Carry the motor that drives a worm shaft by chain, and let the chain be tightened. Positions are in mm rearward and up from the worm's axis.

- Mounting face: flat and upright, with M10 threads at (−22, −193), (−22, −127), (85, −193) and (85, −127).
- Motor: 6 kg, 213 mm long, axis at (41.9, 156.2). Its flange lies in the plane of the mounting face, with the shaft pointing outward. It has a 70 mm spigot and four M6 threads on an 85 mm circle, at 45°.
- A bearing cap, 68 mm in diameter, stands 10 mm off the face round the worm's axis.
- Chain: 50 links of 9.525 mm. Take up 1.5% of stretch.
- Two M8 studs at (−18, −47) and (−18, −223) carry the chain's cover, which moves with the motor. Its inside spans −38 to 118 and −243 to 233.
- 150 a year.

Everything mounts in one plane, so a flat plate does the job. It is laser cut from 10 mm S235, and the 70 mm motor seat is then bored to suit the spigot. The cover's two studs screw into the plate, so their holes are not cut at the 8 mm drawn, but drilled 6.8 mm and tapped M8. At 154 × 474 mm it clears the cover by 1 mm all round.

The M10 screws sit in upright slots with 4 mm of travel. The chain leans 15° from upright, so raising the plate by 4 mm adds 3.9 mm between the shafts. That takes up 7.7 mm of a 476 mm chain, or 1.6%.

The opening round the bearing cap is 73 mm high: 68 for the cap, 4 for the travel and 0.5 at each end. A closed hole of that size would leave a 0.5 mm strip at the front edge, so I run it out through the edge.

Beside this opening 80 mm of width remains. The motor's weight bends it with 59 N × 107 mm, and over 1,340 mm³ that is about 5 MPa.

The model, in OpenSCAD:

```openscad
// Motor plate, placed as in the machine: the worm's axis lies at y = 80, z = 2095,
// and the mounting face at x = 0, with outward toward -x.

$fn = 96;

CLEAR_6 = 6.6;  // clearance holes for M6 and M10
CLEAR_10 = 11;

AXIS_MOTOR_BOLTS = 85;  // bolt circle M, four holes at 45 degrees
AXIS_MOTOR_N = 70;  // spigot diameter j6
SIDE_SCREWS = [for (y = [58, 165], z = [1902, 1968]) [y, z]];
MODULE = 3;
WHEEL_TEETH = 40;
WORM_D = 40;
WORM_Y = (MODULE * WHEEL_TEETH + WORM_D) / 2;
WORM_Z = 2095;
CAP_D = 68;
MOTOR_PLATE_T = 10;
DEPTH_TAKE_UP = 4;
MOTOR_CHAIN_SPAN = 161.7;
DEPTH_CHAIN_LEAN = 15;
CHAIN_COVER_Y = [40, 200];
CHAIN_COVER_Z = [1850, 2330];
PILLARS = [[62, 2048], [62, 1872]];

DEPTH_WAY = [sin(DEPTH_CHAIN_LEAN), cos(DEPTH_CHAIN_LEAN)];  // from the worm to its motor
DEPTH_MOTOR_AT = [WORM_Y, WORM_Z] + MOTOR_CHAIN_SPAN * DEPTH_WAY;

module rectangle(u, v, radius) {
    offset(r = radius) offset(delta = -radius)
        translate([u[0], v[0]]) square([u[1] - u[0], v[1] - v[0]]);
}

module slot(a, b, width) {
    hull() for (p = [a, b]) translate(p) circle(d = width);
}

// The plate's outline and openings, drawn in (y, z).
module section() {
    difference() {
        rectangle(CHAIN_COVER_Y + [3, -3], CHAIN_COVER_Z + [3, -3], 4);

        translate([0, WORM_Z - DEPTH_TAKE_UP / 2])
            slot([CHAIN_COVER_Y[0] - 20, 0], [WORM_Y, 0], CAP_D + DEPTH_TAKE_UP + 1);

        translate(DEPTH_MOTOR_AT) {
            circle(d = AXIS_MOTOR_N);  // IEC 71 B14
            for (a = [45 : 90 : 315])
                rotate(a) translate([AXIS_MOTOR_BOLTS / 2, 0]) circle(d = CLEAR_6);
        }

        for (p = SIDE_SCREWS)
            slot(p - [0, DEPTH_TAKE_UP], p, CLEAR_10);

        for (p = PILLARS)
            translate(p) circle(d = 8);  // M8 threads, drawn at their outside diameter
    }
}

translate([-MOTOR_PLATE_T, 0, 0])
    rotate([90, 0, 90])
        linear_extrude(MOTOR_PLATE_T) section();
```
